Body of one driven section of a swimming robot. Origin on the joint axis; x aft, z up from the belly.
- Covers with sponge seals close it at z = 5 and z = 40. Their 5 × 3 mm magnets: (20.5, ±13), (67, ±13) on both; (−13, 0) below; (11, ±16) above.
- An arm from ahead, 24 mm wide, z 26.5–39.5, swings ±60° on a 7 mm shaft with a 7 × 1.5 O-ring.
- The gearbox meets it at z = 20.5, with M2 screws at (9.5, ±11.8), (28, ±11.8). Its 12 mm bearing and a ring stand 2.1 mm proud. Torque 0.5 N·m.
- A 17 mm motor stands at x = 36.
- Behind, at x = 75, z = 32, it takes a plug 17.8 × 9.8 × 11.5 mm (corners about 6 below, 3.5 above), which carries its own seal against the socket's wall and is pinned by 2 mm wires at (67, ±5).
- Two boards, 32 × 28 × 1 mm: x 31–63, z 16–44, inner faces at y = ±9.7. The front lower corner of each has a notch, 2 mm long and 6 mm high.
- Width up to 45 mm; half a metre of water; 18 a year.

Inward rims at both open ends hide undercuts, so I print the hull in PA12, then mill the faces that seal, the ends of the posts and of the bearing's boss, and every bore that fits closer than 0.5 mm (bearing, magnets, pins, plug), and paint the outside. It is a tube with 2 mm walls, 40 mm wide. The rims are 4.5 mm wide, with bosses for the magnets.

The nose is stepped at z = 26, which leaves the arm 0.5 mm below. Solid cheeks on both sides stop it at about 65°, past its working range.

Under the step a 16 mm boss holds the bearing's pilot and the O-ring's gland. At 9.5 mm bore the gland leaves 1.255 mm for a 1.5 mm cord, a squeeze of 16%.

Four webbed posts take threaded inserts. The torque puts 0.5 / (4 × 0.015) = 8 N on each.

The rear socket is 18 × 10 mm with unlike corners, so the plug fits one way up. The boards slide into slots from above. Shallow notches in the rear corners let a fingernail lift the covers.

The model, in FreeCAD:

```python
"""Hull."""

import math
import FreeCAD as App
import Part
from FreeCAD import Vector

WIDTH = 40
BACK = 75
CORNER = 8
BELLY = 5
DECK = 40
WALL = 2
RIM, RIM_T = 4.5, 2.6
PRINT_PLAY = 0.5  # wherever a face stays as printed
LEAD_IN = 0.4
NAIL_DEPTH, NAIL_H = 1, 1.6  # notches in the hull's rear corners, outside the cords, to lift the covers by
STEP_Z, STEP_R = 26, 13
CHEEK = 62  # the cheeks stop the link at about 65 degrees
MAGNET_D = 5
GLUE_PLAY = 0.1
POCKET_H = 3.2
BOSS_R, BOSS_H = 3.7, 4.2
MAGNET_Y, MAGNET_XS = 13, (20.5, 67)
CHEEK_MAGNETS = ((11, -16), (11, 16))  # with these, a top cover's nose stays down under a lift of 20 N
PLUG_W = 18
PLUG_H = 10
PLUG_L = 11.5
PLUG_Z = 32
PLUG_UPPER_R, PLUG_LOWER_R = 3.5, 6  # unlike corners, so that it fits one way up only
STAPLE_D = 2
STAPLE_X = 67
STAPLE_Y = 5
STAPLE_PLAY = 0.2
RUN_PLAY = 0.04
PLATE_T = 1.5
UPPER_Z = 19
BOX_TOP = UPPER_Z + PLATE_T
PILLARS = [(x, side * 11.8) for x in (9.5, 28) for side in (-1, 1)]
POST_D = 6.4
INSERT_D = 3
INSERT_HOLE = 4
UPPER_BEARING_W, UPPER_BEARING_FLANGE_T = 3.5, 0.8
BEARING_D = 12
UPPER_BEARING_Z = UPPER_Z - UPPER_BEARING_FLANGE_T
GLAND_RING_T = 0.9
GLAND_PLAY = 0.1
GLAND_D = 9.5
GLAND_H = 2
GLAND_BOSS_D = 16
GLAND_MOUTH = 7.4
GLAND_Z = UPPER_BEARING_Z + UPPER_BEARING_W + GLAND_RING_T + GLAND_PLAY
BOARD_L, BOARD_H, BOARD_T, BOARD_X, BOARD_Y, BOARD_Z = 32, 28, 1, 47, 9.7, 30
NOTCH_L, NOTCH_H, BOARD_PLAY, GUIDE_T, GUIDE_GRIP = 2, 6, PRINT_PLAY / 2, 2.7, 1.2
BOARD_FOOT = BOARD_Z - BOARD_H / 2
GUIDE_LIP_TOP = 30  # the rear guides' inner lips end here, under the widest part of the link's socket
SIDES = (-1, 1)


def arc(x, y, radius, start, end):
    """Three points on an arc about (x, y), between two angles in degrees."""
    angles = [math.radians(a) for a in (start, (start + end) / 2, end)]
    return [Vector(x + radius * math.cos(a), y + radius * math.sin(a), 0) for a in angles]


def outline(*pieces):
    """The face inside arcs of three points and single points, joined by straight lines."""
    edges = []
    for piece, following in zip(pieces, pieces[1:] + pieces[:1]):
        if len(piece) == 3:
            edges.append(Part.Arc(*piece).toShape())
        edges.append(Part.LineSegment(piece[-1], following[0]).toShape())
    return Part.Face(Part.Wire(edges))


def prism(face, z, height):
    """A face of the XY plane, raised to z and extruded upwards."""
    return face.translated(Vector(0, 0, z)).extrude(Vector(0, 0, height))


def plan(nose=0, inset=0):
    """The hull from above: a round nose and a square back."""
    half, r = WIDTH / 2 - inset, CORNER - inset
    x, y = BACK - inset - r, half - r
    return outline(arc(x, -y, r, -90, 0), arc(x, y, r, 0, 90), arc(nose, 0, half, 90, 270))


def hatch(inset=0):
    """The top of a module's hull, behind the step."""
    r = CORNER - inset
    front, rear, y = STEP_R + CORNER, BACK - CORNER, WIDTH / 2 - CORNER
    return outline(arc(rear, -y, r, -90, 0), arc(rear, y, r, 0, 90),
                   arc(front, y, r, 90, 180), arc(front, -y, r, 180, 270))


def magnet_spots(nose=None):
    """Two magnets on each side, and one in the nose where the opening reaches it."""
    return [(x, side * MAGNET_Y) for x in MAGNET_XS for side in SIDES] + ([] if nose is None else [(nose - MAGNET_Y, 0)])


def top_pockets(nose):
    """A module's top cover has two more magnets, on the cheeks."""
    return magnet_spots(nose) + (list(CHEEK_MAGNETS) if nose is None else [])


def step():
    """The room in which the link swings, between the two cheeks."""
    bow = arc(0, 0, STEP_R, CHEEK - 90, 90 - CHEEK)
    touch = bow[-1]
    a = math.radians(CHEEK)
    far = touch + Vector(-WIDTH * math.cos(a), WIDTH * math.sin(a), 0)
    return outline(bow, [far], [Vector(-WIDTH, 0, 0)], [Vector(far.x, -far.y, 0)])


def rim_line(nose, inset):
    """The edge of an opening, set in: the hatch, or the whole hull."""
    return hatch(inset) if nose is None else plan(nose, inset)


def mouth(nose, z):
    """The opening inside a rim, less the magnets' bosses."""
    bosses = [Part.makeCylinder(BOSS_R, RIM_T, Vector(x, y, z)) for x, y in magnet_spots(nose)]
    return prism(rim_line(nose, RIM), z, RIM_T).cut(bosses)


def plug_section(x, grow=0):
    """The plug's section across the body at x."""
    w, h = PLUG_W / 2 + grow, PLUG_H / 2 + grow
    low, up = PLUG_LOWER_R + grow, PLUG_UPPER_R + grow
    section = outline(arc(w - low, low - h, low, -90, 0), arc(w - up, h - up, up, 0, 90),
                      arc(up - w, h - up, up, 90, 180), arc(low - w, low - h, low, 180, 270))
    # x to y, y to z
    section.Placement = App.Placement(Vector(x, 0, PLUG_Z), App.Rotation(Vector(1, 1, 1), 120))
    return section


def turned(*corners):
    """A solid of revolution about z, from the corners (diameter, z) of its half section."""
    points = [Vector(d / 2, 0, z) for d, z in corners]
    face = Part.Face(Part.makePolygon(points + points[:1]))
    return face.revolve(Vector(0, 0, 0), Vector(0, 0, 1), 360)


def hull_fittings():
    """What every hull has inside: the link's socket and the guides of two boards."""
    front, rear = BOARD_X - BOARD_L / 2, BOARD_X + BOARD_L / 2
    inner = BOARD_Y - GUIDE_GRIP
    outer = (WIDTH - WALL) / 2
    fittings = [plug_section(BACK - PLUG_L, WALL).extrude(Vector(PLUG_L - WALL / 2, 0, 0))]
    for x, foot in ((front + GUIDE_GRIP - GUIDE_T / 2, BOX_TOP + PRINT_PLAY), (rear - GUIDE_GRIP + GUIDE_T / 2, BOARD_FOOT - WALL)):
        for y in (-outer, inner):
            fittings.append(Part.makeBox(GUIDE_T, outer - inner, DECK - RIM_T - foot, Vector(x - GUIDE_T / 2, y, foot)))
    return fittings


def hull_cuts(nose, top_nose):
    """What is cut from every hull: the socket, the staple's holes, the boards' slots, the magnets' pockets and the nail notches."""
    cuts = [
        plug_section(BACK - PLUG_L - WALL).extrude(Vector(PLUG_L + WALL - LEAD_IN, 0, 0)),
        Part.makeLoft([plug_section(BACK - LEAD_IN).OuterWire, plug_section(BACK, LEAD_IN).OuterWire], True, True),
    ]
    staple_h = PLUG_H + 3 * WALL
    for side in SIDES:
        cuts.append(Part.makeCylinder((STAPLE_D + STAPLE_PLAY) / 2, staple_h, Vector(STAPLE_X, side * STAPLE_Y, PLUG_Z - staple_h / 2)))
    front = BOARD_X - BOARD_L / 2 - BOARD_PLAY
    rear = BOARD_X + BOARD_L / 2 + BOARD_PLAY
    for side in SIDES:
        thick = BOARD_T + 2 * BOARD_PLAY
        y = side * (BOARD_Y + BOARD_T / 2) - thick / 2
        cuts.append(Part.makeBox(rear - front, thick, BOARD_H, Vector(front, y, BOARD_FOOT + NOTCH_H)))
        cuts.append(Part.makeBox(rear - front - NOTCH_L, thick, NOTCH_H, Vector(front + NOTCH_L, y, BOARD_FOOT)))
    # beside the socket, the two rear slots are open to each other
    cuts.append(Part.makeBox(GUIDE_T, 2 * BOARD_Y, DECK - GUIDE_LIP_TOP, Vector(rear - GUIDE_T, -BOARD_Y, GUIDE_LIP_TOP)))
    pockets = [(x, y, BELLY) for x, y in magnet_spots(nose)] + [(x, y, DECK - POCKET_H) for x, y in top_pockets(top_nose)]
    for spot in pockets:
        cuts.append(Part.makeCylinder((MAGNET_D + GLUE_PLAY) / 2, POCKET_H, Vector(*spot)))
    for z in (BELLY, DECK - NAIL_H):
        kept = prism(plan(nose, NAIL_DEPTH), z, NAIL_H)
        for side in SIDES:
            block = Part.makeBox(2 * CORNER, 2 * CORNER, NAIL_H, Vector(BACK - CORNER, side * WIDTH / 2 - CORNER, z))
            cuts.append(block.cut(kept))
    return cuts


def hull_shell(nose, top_nose):
    """A tube with a rim and magnet bosses at both ends."""
    shell = prism(plan(nose), BELLY, DECK - BELLY)
    shell = shell.cut([
        prism(plan(nose, WALL), BELLY + RIM_T, STEP_Z - WALL - BELLY - RIM_T),
        prism(rim_line(top_nose, WALL), STEP_Z - WALL, DECK - RIM_T - STEP_Z + WALL),
        mouth(nose, BELLY),
        mouth(top_nose, DECK - RIM_T),
    ])
    spots = [(x, y, BELLY + RIM_T) for x, y in magnet_spots(nose)] + [(x, y, DECK - BOSS_H) for x, y in magnet_spots(top_nose)]
    bosses = [Part.makeCylinder(BOSS_R - GLUE_PLAY, BOSS_H - RIM_T, Vector(*spot)) for spot in spots]
    return shell.fuse(bosses + hull_fittings()).removeSplitter()


hull = hull_shell(0, None)
hull = hull.cut(prism(step(), STEP_Z, DECK - STEP_Z))

# gland boss and the gearbox's posts, webbed to the walls
posts = [Part.makeCylinder(GLAND_BOSS_D / 2, STEP_Z - BOX_TOP, Vector(0, 0, BOX_TOP))]
for x, y in PILLARS:
    posts.append(Part.makeCylinder(POST_D / 2, STEP_Z - BOX_TOP, Vector(x, y, BOX_TOP)))
    web = WIDTH / 2 - WALL / 2 - abs(y)
    posts.append(Part.makeBox(WALL, web, STEP_Z - BOX_TOP - PRINT_PLAY,
                              Vector(x - WALL / 2, y if y > 0 else y - web, BOX_TOP + PRINT_PLAY)))
hull = hull.fuse(posts).removeSplitter()
hull = hull.cut([Part.makeCylinder(INSERT_D / 2, INSERT_HOLE, Vector(x, y, BOX_TOP)) for x, y in PILLARS])

# bearing pilot, O-ring gland and the shaft's way out
hull = hull.cut(turned(
    (0, BOX_TOP), (BEARING_D + 2 * RUN_PLAY + 0.4, BOX_TOP), (BEARING_D + RUN_PLAY, BOX_TOP + 0.2), (BEARING_D + RUN_PLAY, GLAND_Z),
    (GLAND_D + 0.4, GLAND_Z), (GLAND_D, GLAND_Z + 0.2), (GLAND_D, GLAND_Z + GLAND_H), (GLAND_MOUTH, GLAND_Z + GLAND_H),
    (GLAND_MOUTH, STEP_Z - LEAD_IN), (GLAND_MOUTH + 2 * LEAD_IN, STEP_Z), (0, STEP_Z)))
hull = hull.cut(hull_cuts(0, None))

result = hull.removeSplitter()
Part.show(result)
```
